A small survey boat carries its customer's sensors on a tray in the bow. This part is the level shelf under that tray. Distances are in mm: x aft from the stem, y from the middle.

- It spans two upright frames whose facing sides are at x = 128 and x = 480. Each frame is 9 thick and has slots 20.2 wide and 9.2 high at y = ±40.
- The hull's inside half-width at the shelf's underside is 81 at x = 128, 100 at 240, 111 at 350 and 121 at 480. The hull narrows downward.
- The tray, 260 × 116, is centred at x = 330. Its M5 screws come from above at x = 212 and 448, y = ±36.
- Sensor screws and nuts stick out under the tray, up to 92 from its centre along x and 42 across.
- Load: 50 N. Damp air, some bilge water.
- Ten a year.

The slots set the thickness: 9 mm marine plywood, laser-cut and sealed. Tabs 20 mm wide and 9 mm long enter both frames, so the shelf finds its own place before it is bonded. The sides follow the hull at the underside, where it is narrowest, so a square-cut edge fits.

A window of 210 × 96 mm with 15 mm corners clears the sensor screws and their nuts. It ends 13 mm short of the tray's screw centres. Those four holes are 6.5 mm, for M5 tee nuts driven in from below, because plywood alone would not hold a machine thread through repeated payload changes.

Even if only the ends carried it, 50 N at mid-span gives 50 × 352 / 4 = 4,400 N mm. Beside the window at least 100 mm of width is left, or 1,350 mm³, so the stress is about 3 MPa.

The model, in CadQuery:

```python
"""Fore shelf. x and y are as in the brief; the underside, which lies 130 below the deck, is drawn at z = 0."""

import cadquery as cq

LENGTH, HALF_BEAM = 2500, 150
DEPTH = 255  # deck over the flat of the bottom
WALL = 3
GLUE = 0.15  # bond line between a shell and what is bonded into it
HULL_PLAN = [(0, 0), (0, 36), (45, 72), (130, 100), (330, 124), (700, 147), (1100, 153), (1600, 139), (2050, 118), (2290, 103), (2420, 82), (LENGTH, 42), (LENGTH, 0)]  # control polygon of the sheer
HULL_LINES = [(0, 0, 0, HALF_BEAM), (40, 2.5, 2.5, 147), (100, 6, 15, 143), (158, 40, 75, 140), (212, 140, 225, 129), (251, 340, 470, 88), (DEPTH, 500, 660, 46)]  # control rows: depth, bow drawn in, stern drawn in, half beam; the topsides flare to leave their tool
FORE_BAY = (128, 800)
PLY = 9
TAB = 20
FORE_FLOOR_X = 480
FORE_SHELF_Z = -130
SHELF_TAB_Y = 40
TEE_HOLE = 6.5
TRAY_X = 330
TRAY_L = 260
TRAY_W = 116
TRAY_BOLTS = [(x, y) for x in (-118, 118) for y in (-36, 36)]


def faired(rows, t):
    """The point at t (0 to 1) of the cubic B-spline that has these control rows."""
    spans = len(rows) - 3
    knots = [0] * 3 + [k / spans for k in range(spans + 1)] + [1] * 3
    k = min(int(t * spans), spans - 1)
    near = rows[k:k + 4]
    for step in (1, 2, 3):
        shares = [(t - knots[k + j + step]) / (knots[k + j + 4] - knots[k + j + step]) for j in range(4 - step)]
        near = [[u + s * (v - u) for u, v in zip(a, b)] for a, b, s in zip(near, near[1:], shares)]
    return near[0]


def hull_point(along, down, inset):
    def outside(along, down):
        (x, y), (depth, bow, stern, half) = faired(HULL_PLAN, along), faired(HULL_LINES, down)
        return cq.Vector(bow + x * (1 - (bow + stern) / LENGTH), y * half / HALF_BEAM, -depth)

    here = outside(along, down)
    return here + (outside(along, down + 1e-6) - here).cross(outside(along + 1e-6, down) - here).normalized() * inset


def waterline(down, inset):
    shares = [k / 40 for k in range(41)]
    points = [hull_point(s, down, inset) for s in shares]
    if down in (0, 1):
        points = [cq.Vector(p.x, p.y, down * (inset - DEPTH)) for p in points]
    for i in (0, -1):
        points[i] = cq.Vector(points[i].x, 0, points[i].z)
    ends = [cq.Vector(0, hull_point(0.001, down, inset).y * 1000, 0), cq.Vector(0, -hull_point(0.999, down, inset).y * 1000, 0)]
    side = cq.Edge.makeSpline(points, tangents=ends, parameters=shares, scale=False)
    return cq.Wire.assembleEdges([side, side.mirror("XZ")])


def hull_form(inset=0):
    """The hull as a solid, or the room that lies so far inside its skin."""
    return cq.Solid.makeLoft([waterline(k / 24, inset) for k in range(25)])


def inside_at(z):
    """The outline that fits into the hull at this height."""
    level = cq.Face.makePlane(3 * LENGTH, 3 * LENGTH, (0, 0, z), (0, 0, 1))
    return hull_form(WALL + GLUE).intersect(level).Faces()[0]


def level_panel(z, front, back, tab_ys):
    """A level panel with its underside at z, drawn at z = 0, between two frames, with tabs into both."""
    bay = (
        cq.Workplane("XY", origin=((front + back) / 2, 0, 0))
        .rect(back - front, 3 * HALF_BEAM)
        .extrude(PLY)
    )
    tabs = (
        cq.Workplane("XY")
        .pushPoints([(x, y) for x in (front, back) for y in tab_ys])
        .rect(2 * PLY, TAB)
        .extrude(PLY)
    )
    panel = cq.Solid.extrudeLinear(inside_at(z), cq.Vector(0, 0, PLY))
    return cq.Workplane(obj=panel).translate((0, 0, -z)).intersect(bay).union(tabs)


tray = cq.Workplane("XY", origin=(TRAY_X, 0, 0))
window = tray.rect(TRAY_L - 50, TRAY_W - 20).extrude(PLY).edges("|Z").fillet(15)
bolts = (
    cq.Workplane("XY", origin=(TRAY_X, 0, 0))
    .pushPoints(TRAY_BOLTS)
    .circle(TEE_HOLE / 2)
    .extrude(PLY)
)

shelf = (
    level_panel(FORE_SHELF_Z, FORE_BAY[0], FORE_FLOOR_X, (-SHELF_TAB_Y, SHELF_TAB_Y))
    .cut(window)
    .cut(bolts)
)

result = shelf
```
